A fanless drive box needs a front that sheds 27 W into 40 °C indoor air and stays below 80 °C. It fills an opening 245 mm wide and 160 mm high, and may be 35 mm deep. On its flat back, from the middle of the lower edge, sit three power modules with M3 screws at x = −38.65, 0.65, 11.35, 50.65, 61.35 and 100.65, and a rectifier with an M4 at x = −57.5, all at z = 80. A circuit board's M3 standoffs are at x = −102, −18 and 102, z = 17 and 143. The box's floor and lid fasten with M3 at x = ±108, its ends at z = 20 and 140, all 4 mm in front of the back face. 150 a year.

Still air sets the size, and the way the fins run. Sixteen fins across the box, 22 mm high on an 8 mm base, would give about 0.21 m². But air hardly moves in gaps 8 mm high and 22 mm deep. Such a front sheds little more than its outline of 0.039 m² does, at about 14 W/m²K if anodised black (6 by convection, 8 by radiation): 27 / (0.039 × 14) = 49 K, or 89 °C. It would miss the 80 °C by about 9 K.

So the fins stand upright: 24 of them, 2.5 mm thick and 22 mm high at 10.5 mm pitch, on a 12 mm base, 34 mm deep in all. They too have about 0.21 m², and with air rising between them I count on 4 W/m²K: 27 / (0.21 × 4) = 32 K, or 72 °C. The box's floor and lid must leave the gaps open below and above: I ask their designer to cut both back by 18 mm, to the front of the 12 mm base. So must the steel base under the box: I ask its designer for an opening of 245 × 22 mm below the fins, and to move the stop lead's clip, which is screwed on there, 20 mm to the rear.

Fins across would suit the screws better. Through holes would lie in the gaps between fins, where a drill gets out cleanly, and along a gap they could stand at any spacing. With upright fins, through holes would tie the modules to the fin pitch, so the 12 mm base takes blind threads instead, 8 mm deep; the drill's point stays at least 1.3 mm inside it. The rectifier needs a screw 12 mm long, which reaches in 4.7 mm: its present one of 16 mm would reach in 8.7 mm and could bottom before it clamps.

The section is constant, so 6063-T6 is extruded, sawn to 160 mm, drilled and tapped. The base, 12 mm thick, spreads the modules' heat and is thick enough for M3 threads in its edges and ends, 8 mm deep, which hold the box together.

The part in FreeCAD (millimetres):

```python
"""Heat sink."""

import FreeCAD as App
import Part
from FreeCAD import Vector

PITCH = {3: 0.5, 4: 0.7, 5: 0.8, 6: 1, 8: 1.25, 10: 1.5}
BOX_L = 248
BOX_H = 165
FLOOR_T = 3
PANEL_T = 2
SHELL_T = 1.5
FINS, FIN_T, FIN_PITCH, FIN_H, SINK_T = 24, 2.5, 10.5, 22, 12  # the fins stand upright, so that air rises between them
SINK_SCREW_X, SINK_SCREW_Z, SINK_TAP = 108, (20, 140), 8
SINK_SCREW_DEEP = 4  # from the back face to the screws in edges and ends
POWER_HOLES_X, POWER_HOLES_Z = (-102, -18, 102), (17, 143)
MODULE_X = (-19, 31, 81)
MODULE_Z = 80  # the rectifier is in line with the modules
MODULE_SCREWS = 39.3
RECTIFIER_X = -57.5
SINK_L, SINK_H = BOX_L - 2 * SHELL_T, BOX_H - FLOOR_T - PANEL_T
POWER_SCREWS = [(x, z) for x in POWER_HOLES_X for z in POWER_HOLES_Z]
MODULE_SCREW_AT = [(x + side * MODULE_SCREWS / 2, MODULE_Z) for x in MODULE_X for side in (-1, 1)]


def blind_thread(m, depth):
    """A tapped hole down from the origin, with the run-out and the point of its tap drill."""
    core, drilled = (m - PITCH[m]) / 2, depth + 3 * PITCH[m]
    thread = Part.makeCylinder(m / 2, depth, Vector(0, 0, -depth))
    run_out = Part.makeCylinder(core, drilled - depth, Vector(0, 0, -drilled))
    point = Part.makeCone(0, core, 0.36 * core, Vector(0, 0, -drilled - 0.36 * core))
    return thread.multiFuse([run_out, point]).removeSplitter()


def sink_section():
    """The heat sink's outline from above, as corners (x, y) from the middle of its back."""
    corners = [(SINK_L / 2, -SINK_T), (SINK_L / 2, 0), (-SINK_L / 2, 0), (-SINK_L / 2, -SINK_T)]
    for k in range(FINS):
        left = (k - (FINS - 1) / 2) * FIN_PITCH - FIN_T / 2
        right = left + FIN_T
        corners += [(left, -SINK_T), (left, -SINK_T - FIN_H), (right, -SINK_T - FIN_H), (right, -SINK_T)]
    return corners


def place(x, y, z, axis, angle):
    """The placement at a point, turned about an axis."""
    return App.Placement(Vector(x, y, z), App.Rotation(axis, angle))


X, Y = Vector(1, 0, 0), Vector(0, 1, 0)

hole, rectifier_hole = blind_thread(3, SINK_TAP), blind_thread(4, SINK_TAP)
corners = [Vector(x, y, 0) for x, y in sink_section()]
sink = Part.Face(Part.makePolygon(corners + corners[:1])).extrude(Vector(0, 0, SINK_H))
back = [place(x, 0, z, X, -90) for x, z in POWER_SCREWS + MODULE_SCREW_AT]  # blind, so they need not meet the gaps
edges = [place(side * SINK_SCREW_X, -SINK_SCREW_DEEP, z, X, turn) for side in (-1, 1) for z, turn in ((0, 180), (SINK_H, 0))]
ends = [place(side * SINK_L / 2, -SINK_SCREW_DEEP, z, Y, side * 90) for side in (-1, 1) for z in SINK_SCREW_Z]
holes = [hole.transformed(at.toMatrix()) for at in back + edges + ends]
holes.append(rectifier_hole.transformed(place(RECTIFIER_X, 0, MODULE_Z, X, -90).toMatrix()))  # for an M4 x 12

result = sink.cut(holes).removeSplitter()
Part.show(result)
```
